An open plastic box behind a wafer rinser collects its waste water. One side wall has to hold a resistivity probe, or a plug when the customer has none.

Datum: the wall's lower rear corner, where it meets the sump wall; mm.
- Probe: G3/4 parallel thread, sealed by a 32 mm collar and ring on the outer face. Its axis is 35 from the sump wall and 23 up.
- Water stands 40 deep, measured from the lower edge, at room temperature.
- The box's floor, 6.35 thick, butts against the wall's inner face, level with its lower edge.
- The front plate's inner face is 65.24 from the sump wall, with a rebate 1.5 deep for this wall's edge. Both neighbours are polypropylene, and the front plate is 104 high.
- The joints must be watertight.
- Quantity: 150 a year.

The thread decides the thickness. G3/4 has a pitch of 1.814 mm, so a 6.35 mm sheet gives 3.5 turns, where 4.76 mm would leave only 2.6. The probe seals on the flat outer face, so the thread only has to hold it.

Polypropylene welds to the neighbouring plates. The wall is routed from sheet as a plain rectangle, 66.74 × 104 mm. The length is the 65.24 mm gap plus 1.5 mm in the front plate's rebate, which locates the wall for welding. It needs no rebate of its own.

The port is tapped from outside, square to the face that the ring seals on. Its lower edge is 9.8 mm above the wall's, so 3.4 mm remain between the thread and the top of the floor for the weld inside. The port's top is 36.2 mm up, under the 40 mm of water.

The part in CadQuery (millimetres):

```python
"""Drain box port side.

The origin is the middle of the inner face; x points to the sump wall, y up and z outward.
In the constants, y is 0 at the sump wall and negative away from it, and z is the height
above the ground, where the wall's lower edge lies at SUMP_Z.
"""

import cadquery as cq

SHEET = 6.35
G_3_4 = 26.44
TONGUE = 1.5
SUMP_Z = 482
BOX_DEPTH, BOX_TOP, BOX_WALL = 70, 586, 4.76
PROBE_AT = (-35, 505)  # y, z of the resistivity probe's port, G3/4

BOX_H = BOX_TOP - SUMP_Z
BOX_SIDE_L = BOX_DEPTH - BOX_WALL + TONGUE
BOX_MID = (-BOX_SIDE_L / 2, (BOX_TOP + SUMP_Z) / 2)  # y, z

result = (
    cq.Workplane("XY")
    .rect(BOX_SIDE_L, BOX_H)
    .moveTo(PROBE_AT[0] - BOX_MID[0], PROBE_AT[1] - BOX_MID[1])
    .circle(G_3_4 / 2)
    .extrude(SHEET)
)
```
